Two of these plates close and brace a small canopy over a rover's tool bin. Eight a year, outdoors.

The canopy is one bent strip of 3 mm aluminium sheet. Take its front wall's foot on the deck as the datum. The strip's foot runs 49 mm forward along the deck, its front wall rises to 316 mm, its roof runs 290 mm back, and its rear lip hangs down 152 mm from the roof. The upper bends have a 7.5 mm outside radius. The plates close its two open sides.

The bin stands between the plates, from 52 to 272 mm behind the front wall, and reaches up to 153 mm. People lift it by hand holes in its sides, at about 97 mm, so these must stay accessible. A radio hangs on the front wall. Canopy and radio weigh 2.3 kg, with their centre up to 100 mm behind that wall, and see jolts of 3 g.

Without side plates the roof would swing on a single bent strip. Each plate therefore ties foot, front wall, roof and lip together in one piece. I cut it from 2 mm 5052-H32, the strip's own alloy for welding.

The lower part is a leg only 36 mm deep, which ends ahead of the bin and leaves its hand holes free. From there the lower edge sweeps up in an arc to the lip. At the deck a triangle runs 49 mm forward and braces the strip's foot, where the bend would otherwise open. The upper corners repeat the 7.5 mm bend radius.

Three slanted slots, 24 x 8 mm, pierce the leg. They make its weakest section: a 3 g jolt gives 2.3 x 9.81 x 3 x 0.1 = 7 N m, shared by two legs, about 11 MPa even without help from the front wall. The plate is flat, so one laser program serves both sides.

CAD program (CadQuery, mm):

```python
"""Rack side. Its leg stands on the deck and braces the canopy's foot.

x points forward and z up, from the rover's own origin: the front wall's foot on the deck lies at x = -400, z = 876.
"""

import cadquery as cq

HULL_Z = (528, 872)
DECK_T = 4
DECK_Z = HULL_Z[1] + DECK_T
SKIN = 2
RACK_X = (-690, -400)
RACK_TOP = 1192
RACK_LIP_Z = 1040
RACK_T = 3
RACK_FOOT = 49
RACK_VENTS_Z = (930, 955, 980)

back, front = RACK_X
knee = (front - 36, RACK_LIP_Z - 36)
side = (
    cq.Workplane("XZ")
    .polyline([(back, RACK_LIP_Z), (back, RACK_TOP), (front, RACK_TOP), (front, DECK_Z + RACK_FOOT), (front + RACK_FOOT, DECK_Z + RACK_T),
               (front + RACK_FOOT, DECK_Z), (knee[0], DECK_Z), knee])
    .threePointArc((back + 110, RACK_LIP_Z + 18), (back, RACK_LIP_Z))
    .close()
    .extrude(SKIN / 2, both=True)
    .edges("|Y and >Z")
    .fillet(2.5 * RACK_T)
)
vents = (
    cq.Workplane("XZ")
    .pushPoints([((front + knee[0]) / 2, z) for z in RACK_VENTS_Z])
    .slot2D(24, 8, -22)
    .extrude(SKIN, both=True)
)

result = side.cut(vents)
```
